A press ram is driven by a ball nut, which would turn with its screw. This part, between ram and nut, must stop that while sliding 200 mm at up to 125 mm/s. Heights count from the ram's top face; angles are seen from above.

- Nut: body 40 across, passing down through the part; flange seated at 20. Six M6 screws on a 51 circle, at 15, 60, 150, 195, 240 and 330°, run on into the ram.
- Barrel: aluminium, bore 72. Grooves 80 across their floors: 12 wide at 0 and 180°, 14 wide at 90 and 270°.
- Magnet: 10 × 5, axis upright, centred at height 10, 32 from the axis at 90°.
- Grease nipple: M6, 10 high, reached at 270° and height 10. It must feed the sliding faces.

Torque is at most 22.3 N·m. Air must pass the part as it moves. Fifty a year.

Two opposed lugs in the 12 mm grooves take the torque as a pair, so they don't push the ram sideways. Each carries 22.3 / (2 × 0.037) = 300 N on a strip of about 3 × 20 mm, or 5 MPa. That is low for greased CuSn12 bronze; how the bare aluminium grooves wear is to be tested.

The lugs are 11.7 mm wide, 0.15 mm free on each side. The body is 70 mm, 1 mm clear of the bore: the lugs should guide only against turning. They are milled in one set-up with the 40 mm bore, so that they sit evenly about the nut.

An arm at 90° carries the magnet without touching its wider groove. At 270° a flat gives the nipple room inside the barrel. Grease runs round the nut in a 1 mm deep groove and out through a 3 mm hole in each lug. Reliefs 7 mm wide beside lugs and arm let the air past.

The model, in build123d:

```python
"""Guide block."""

import math
from build123d import *

UP, DOWN = (0, 0, 1), (0, 0, -1)
RIGHT = (1, 0, 0)
FORE = (0, -1, 0)
CLEAR = {3: 3.4, 4: 4.5, 5: 5.5, 6: 6.6, 8: 9, 10: 11, 12: 13.5}
LEAD_IN = 1
EDGE = 0.5
GREASE_HOLE = 3
BARREL_BORE = 72
GROOVE_W = 12
GROOVE_ACROSS = 80
GUIDE_H, GUIDE_ACROSS, GUIDE_PLAY, GUIDE_LUG_PLAY, GUIDE_LUG_R, GUIDE_RELIEF = 20, GROOVE_ACROSS - 1, 2, 0.3, 1, 7
GUIDE_LUGS, GUIDE_FLAT, MAGNET_ARM = (0, 180), 27, 38.5  # its nipple stands on a flat, opposite the arm that carries the magnet
GUIDE_GROOVE_D, GUIDE_GROOVE_Z, GUIDE_GROOVE_W, GUIDE_FEED_Z = 42, 7, 8, 5  # grease ways, round the nut and out through the lugs
MAGNET_D, MAGNET_H, MAGNET_Y = 10, 5, 32  # its axis lies along the stroke, as cylinder switches need
MAGNET_POCKET_D, MAGNET_POCKET_H = MAGNET_D + 0.1, (GUIDE_H + MAGNET_H) / 2
NUT_D = 40
NUT_CIRCLE = 51
NUT_HOLE_ANGLES = (0, 45, 135, 180, 225, 315)
NUT_TURN = 15  # against the lugs, so that their grease ways pass between the nut's screws


def polar(r, angle, z=0):
    return (r * math.cos(math.radians(angle)), r * math.sin(math.radians(angle)), z)


def nut_holes(z, turned=NUT_TURN):
    return [polar(NUT_CIRCLE / 2, a + turned, z) for a in NUT_HOLE_ANGLES]


def seat(point, normal):
    """A place on a face: z along the normal, and y upward if the face is upright."""
    across = Vector(UP).cross(Vector(normal)) if abs(normal[2]) < 1 else Vector(RIGHT)
    return Plane(origin=point, x_dir=across, z_dir=normal).location


def seats(points, normal=UP, on=(Location(),)):
    return [base * seat(p, normal) for base in on for p in points]


def drill(points, normal, d, depth):
    """Holes into the face that has this normal."""
    with Locations(*seats(points, normal)):
        Cylinder(d / 2, depth, align=(Align.CENTER, Align.CENTER, Align.MAX), mode=Mode.SUBTRACT)


def outline(points):
    """A polygon; a third number rounds that corner."""
    with BuildSketch() as sketch:
        area = sum(a[0] * b[1] - b[0] * a[1] for a, b in zip(points, [*points[1:], points[0]]))
        Polygon(*[p[:2] for p in (points if area > 0 else points[::-1])], align=None)
        for p in points:
            if len(p) > 2:
                fillet(sketch.vertices().sort_by_distance((p[0], p[1], 0))[0], p[2])
    return sketch.sketch


def along_z(section, span, mode=Mode.ADD):
    extrude(Plane.XY.offset(span[0]) * section, span[1] - span[0], dir=UP, mode=mode)


def turn(profile, mode=Mode.ADD, x=0):
    """Revolves (diameter, z) points about the upright through x."""
    section = outline([(x + p[0] / 2, *p[1:]) for p in profile])
    revolve(Plane.XZ * section, Axis((x, 0, 0), UP), mode=mode)


def bore(profile):
    """Cuts (diameter, z) points, and all that lies between them and the axis."""
    turn([(0, profile[0][1]), *profile, (0, profile[-1][1])], Mode.SUBTRACT)


def lead_in(d, z, inward, size=LEAD_IN):
    """The chamfered mouth of a bore that goes up (1) or down (-1) from z."""
    return [(d + 2 * size, z), (d, z + inward * size)]


GUIDE_NIPPLE = (0, -GUIDE_FLAT, GUIDE_H / 2)
GUIDE_MAGNET = [(0, MAGNET_Y, GUIDE_H)]
GUIDE_FEEDS = [([polar(GUIDE_ACROSS / 2, angle, GUIDE_FEED_Z)], polar(1, angle)) for angle in GUIDE_LUGS]


def groove(inner, outer, z, width):
    turn([(inner, z - width / 2), (outer, z - width / 2), (outer, z + width / 2), (inner, z + width / 2)], Mode.SUBTRACT)


def guide_outline():
    """Two lugs, the magnet's arm and a flat; the reliefs beside them also let the air past."""
    lug = GROOVE_W - GUIDE_LUG_PLAY
    with BuildSketch() as sketch:
        Circle((BARREL_BORE - GUIDE_PLAY) / 2)
        with PolarLocations(GROOVE_ACROSS / 2, 4):
            with GridLocations(0, lug + GUIDE_RELIEF, 1, 2):
                SlotCenterToCenter(GROOVE_ACROSS - BARREL_BORE + 2 * GUIDE_PLAY, GUIDE_RELIEF, mode=Mode.SUBTRACT)
        RectangleRounded(GUIDE_ACROSS, lug, GUIDE_LUG_R)
        RectangleRounded(lug, 2 * MAGNET_ARM, GUIDE_LUG_R)
        with Locations((0, -GUIDE_FLAT)):
            Rectangle(GROOVE_ACROSS, GROOVE_ACROSS, align=(Align.CENTER, Align.MAX), mode=Mode.SUBTRACT)
    return sketch.sketch


section = guide_outline()
with BuildPart() as part:
    along_z(section, (0, GUIDE_H))
    bore([*lead_in(NUT_D, GUIDE_H, -1, EDGE), (NUT_D, 0)])
    drill(nut_holes(0), DOWN, CLEAR[6], GUIDE_H)
    drill(GUIDE_MAGNET, UP, MAGNET_POCKET_D, MAGNET_POCKET_H)
    groove(0, GUIDE_GROOVE_D, GUIDE_GROOVE_Z, GUIDE_GROOVE_W)
    drill([GUIDE_NIPPLE], FORE, 6, GUIDE_FLAT)
    for feed in GUIDE_FEEDS:
        drill(*feed, GREASE_HOLE, GUIDE_ACROSS / 2)

result = part.part
```
